- Closes a hip joint on the frame side; holds its storage spring and angle sensor, and stops its arm.
- Datum: hip axis and the case's end face; depths toward the frame, angles seen from the case.
- Case: 88 mm centring bore, 1.8 deep; M3 bolts on 99 mm at 30, 90, 150 and 320°; 5.02 mm ring dowels stand 1.6 proud at the last two.
- Frame: at depth 29; M4 on 99 mm at 30, 90 and 150°.
- Arm: 25 wide, depth 4.5 to 11.3 at the wall; its root has 1.7 mm fillets on an 85 mm disc that turns inside the cover. Stop it at 175° and 295° against 50 N m.
- Spring: depth 11.3 to 26.3, coils between radii 13 and 42.5; inner tab 4.18 thick at 118°, 15 N m. Its outer end swings with the arm to radius 51.
- Sensor: 14 mm board at depth 11.2, 5 mm stem, two M1.6 screws on 11 mm; wired to an M5 x 0.5 socket facing the frame.
- 20 a year, no tooling.

One piece must hold the spring's post, the stops and the centring lip in line, so I turn it from 7075 bar and mill lip, post and stops in one set-up. The 90 mm body has an 86 mm bore, which clears the coils and leaves a 2 mm wall; the back is 2 mm too.

The lip is 87.9 mm across and 1.5 mm long. Ring dowels enter 5.05 mm seats beside the two stops, where the arm pushes with 50 / 0.0425 = 1.2 kN. The stops are the ends of a window, bevelled at their inner corners to clear the arm's root.

The 25 mm post has a 4.15 mm slot, so the tab presses in by 0.03 mm and has no play. A recess in its end keeps the sensor's solder joints off the metal. A 3 mm hole leads the wires to a 9.5 mm well, which sinks the socket flush with the cover's back. Square feet, 5 mm thick, take the M4 screws.

CAD program (build123d, mm):

```python
"""Cover. z = 0 is the case's end face and z points into the case, so the brief's depths are negative z."""

import math
from build123d import *

EXTENSION, FLEXION = 30, 90  # travel of the link to each side of its hanging pose
LEAD_IN = 0.3
PRESS = 0.02  # interference of a pin or bush
PAIR_PLAY = 0.03  # of two dowels or spigots that go in at once
M3_CLEAR = 3.4
M4_CLOSE = 4.2
BODY_D, BODY_BORE, GREATEST_D = 90, 86, 105.6
LUG_PCD, LUG_W, LUG_T, LUG_CORNER = 99, 14, 3, 5.5
LUG_ROOT = 1.7  # cutter radius at the root of each lug
FEET = (30, 90, 150)
STOP_LUG = 320  # ties the extension stop to the case, as the lug at 150 degrees does the flexion stop
COVER_LUGS = (*FEET, STOP_LUG)
REGISTER_D, REGISTER_L, REGISTER_PLAY = 88, 1.5, 0.1  # lip of the cover: it centres the post
DOWEL_LUGS = (FEET[-1], STOP_LUG)
RING_DOWEL_D = 5
RING_DOWEL_SEAT = 1.8
CASE_L = 34
SEAT_CLEAR = 0.3  # under a spigot or bush in its seat
LINK_ANGLE = 265
ARM_W = 25
SPIRAL_W = 15
SLOT_ANGLE = 118
SPIRAL_CLEAR = 0.7  # to the cover's back
COVER_L, COVER_BACK_T, WALL_END = 29, 2, 323
STOP_L, STOP_BEVEL = 15, 0.6  # tooth that ends the extension
FOOT_W, FOOT_T = 12.5, 5  # the square lugs that bolt to the exoskeleton's frame
POST_D, POST_HOLE, SLOT_MOUTH = 25, 5, 1.5
SLOT_W = 4.15  # a little wider than the cutter that reaches its floor
SLOT_END = 1.3  # from the axis to the centre of its round end
POST_CLEAR = 0.1  # from the tang to the post's end face, where the encoder's board covers it
ENCODER_PCD = 11
STEM_L = 7
ENCODER_SCREWS = (SLOT_ANGLE - 90, SLOT_ANGLE + 90)
ENCODER_THREAD = 4.5
SOLDER_ROOM_R, SOLDER_ROOM_L, SOLDER_ROOM_W, SOLDER_ROOM_DEPTH = 5, 8, 3.2, 2  # keeps the leads and their joints off the post, under the board
SIGNAL_R = 6.7
SIGNAL_ANGLE = SLOT_ANGLE + 180
WELL_D = 9.5
WELL_DEPTH = 6
LEAD_HOLE = 3
SIGNAL_THREAD = 5
SIGNAL_TAPPED = 6
COVER_Z = -CASE_L
COVER_DEPTH = COVER_L - COVER_BACK_T
SPIRAL_Z = COVER_Z - COVER_DEPTH + SPIRAL_CLEAR + SPIRAL_W
ENCODER_Z = SPIRAL_Z + POST_CLEAR
POST_FACE = ENCODER_Z - COVER_Z
SLOT_FLOOR = SPIRAL_Z - SPIRAL_W - COVER_Z
RING_DOWEL_SLIP_D = RING_DOWEL_D + PRESS + PAIR_PLAY
UP = (Align.CENTER, Align.CENTER, Align.MIN)
DOWN = (Align.CENTER, Align.CENTER, Align.MAX)
OUTWARD = (Align.MIN, Align.CENTER)


def polar(radius, angle):
    return (radius * math.cos(math.radians(angle)), radius * math.sin(math.radians(angle)))


def circle_of(pcd, angles, z=0):
    return [(*polar(pcd / 2, angle), z) for angle in angles]


def at_radius(shapes, radius):
    return [v for v in shapes if abs(math.hypot(v.X, v.Y) - radius) < 0.01]


def rims(part, *rings):
    """The circular edges about the axis, each given as (diameter, z)."""
    return [e for e in part.edges().filter_by(GeomType.CIRCLE)
            if any(abs(e.radius - d / 2) < 0.001 and (e.arc_center - Vector(0, 0, z)).length < 0.001 for d, z in rings)]


def lugged_outline(angles, width=LUG_W, corner=LUG_CORNER):
    """The body's circle with a lug at each angle: round-cornered, or square and ending on the greatest diameter."""
    with BuildSketch() as outline:
        for angle in angles:
            with Locations(Rot(0, 0, angle)):
                if corner:
                    RectangleRounded(GREATEST_D / 2, width, corner, align=OUTWARD)
                else:
                    Rectangle(GREATEST_D, width, align=OUTWARD)
        if not corner:
            Circle(GREATEST_D / 2, mode=Mode.INTERSECT)
        Circle(BODY_D / 2)
        fillet([v for v in at_radius(outline.vertices(), BODY_D / 2) if abs(v.Y) > 0.01], LUG_ROOT)
    return outline.sketch


def stop_face(way):
    """The wall's end that the arm meets, in flexion (-1) or extension (1), from outside in; its inner corner clears the arm's root."""
    angle, corner = LINK_ANGLE + (EXTENSION if way > 0 else -FLEXION), math.sqrt(BODY_BORE ** 2 - ARM_W ** 2) / 2
    return [Vector(along, way * (ARM_W / 2 + aside)).rotate(Axis.Z, angle) for along, aside in ((GREATEST_D / 2 + 5, 0), (corner + STOP_BEVEL, 0), (corner - 2, 2 + STOP_BEVEL))]


def window_outline(relieved):
    """What is cut from the cover's wall: the sweep of the arm, which reaches further behind the stop tooth."""
    middle = LINK_ANGLE + (EXTENSION - FLEXION) / 2
    end = [polar(GREATEST_D / 2 + 5, WALL_END), polar(BODY_BORE / 2 - 2, WALL_END)] if relieved else stop_face(1)
    with BuildSketch() as window:
        Polygon(*stop_face(-1)[::-1], polar(2 * GREATEST_D, middle), *end, polar(POST_D, middle), align=None)
    return window.sketch


def post_outline():
    """The post, with the slot for the spiral spring's tang."""
    with BuildSketch() as post:
        Circle(POST_D / 2)
        with Locations(Rot(0, 0, SLOT_ANGLE) * Pos(SLOT_END + POST_D / 2, 0)):
            SlotCenterToCenter(POST_D, SLOT_W, mode=Mode.SUBTRACT)
        fillet([v for v in at_radius(post.vertices(), POST_D / 2) if abs(v.Y) > 0.01], SLOT_MOUTH)
    return post.sketch


with BuildPart() as cover:
    Cylinder(BODY_D / 2, COVER_L, align=DOWN)
    extrude(lugged_outline(COVER_LUGS), amount=-LUG_T)
    extrude(Pos(0, 0, -COVER_L) * lugged_outline(FEET, FOOT_W, 0), amount=FOOT_T)
    Cylinder((REGISTER_D - REGISTER_PLAY) / 2, REGISTER_L, align=UP)
    chamfer(rims(cover, (REGISTER_D - REGISTER_PLAY, REGISTER_L)), LEAD_IN)
    with Locations((0, 0, -COVER_DEPTH)):
        Cylinder(BODY_BORE / 2, COVER_DEPTH + REGISTER_L, align=UP, mode=Mode.SUBTRACT)
    # window whose ends stop the link
    extrude(window_outline(False), amount=STOP_L, both=True, mode=Mode.SUBTRACT)
    extrude(Pos(0, 0, -STOP_L) * window_outline(True), amount=STOP_L - COVER_DEPTH, mode=Mode.SUBTRACT)
    # post: arbor of the spiral and seat of the encoder
    with Locations((0, 0, -COVER_DEPTH)):
        Cylinder(POST_D / 2, COVER_DEPTH + POST_FACE, align=UP)
    with BuildSketch(Plane.XY.offset(SLOT_FLOOR)):
        Circle(POST_D)
        add(post_outline(), mode=Mode.SUBTRACT)
    extrude(amount=-SLOT_FLOOR, mode=Mode.SUBTRACT)
    with Locations((0, 0, POST_FACE)):
        Cylinder(POST_HOLE / 2, STEM_L + SEAT_CLEAR, align=DOWN, mode=Mode.SUBTRACT)
    with Locations((*polar(SIGNAL_R, SIGNAL_ANGLE), -COVER_L)):
        Cylinder(WELL_D / 2, WELL_DEPTH, align=UP, mode=Mode.SUBTRACT)
        Cylinder(SIGNAL_THREAD / 2, WELL_DEPTH + SIGNAL_TAPPED, align=UP, mode=Mode.SUBTRACT)  # M5 x 0.5
        Hole(LEAD_HOLE / 2)
    with BuildSketch(Plane.XY.offset(POST_FACE)):
        with Locations(polar(SOLDER_ROOM_R, SIGNAL_ANGLE)):
            SlotCenterToCenter(SOLDER_ROOM_L, SOLDER_ROOM_W, rotation=SIGNAL_ANGLE + 90)
    extrude(amount=-SOLDER_ROOM_DEPTH, mode=Mode.SUBTRACT)
    with Locations(*circle_of(ENCODER_PCD, ENCODER_SCREWS, POST_FACE)):
        Cylinder(0.8, ENCODER_THREAD, align=DOWN, mode=Mode.SUBTRACT)  # M1.6
    with Locations(*circle_of(LUG_PCD, COVER_LUGS)):
        Cylinder(M3_CLEAR / 2, LUG_T, align=DOWN, mode=Mode.SUBTRACT)
    with Locations(*circle_of(LUG_PCD, DOWEL_LUGS)):
        Cylinder(RING_DOWEL_SLIP_D / 2, RING_DOWEL_SEAT, align=DOWN, mode=Mode.SUBTRACT)
    with Locations(*circle_of(LUG_PCD, FEET, -COVER_L)):
        Cylinder(M4_CLOSE / 2, FOOT_T, align=UP, mode=Mode.SUBTRACT)

result = cover.part
```
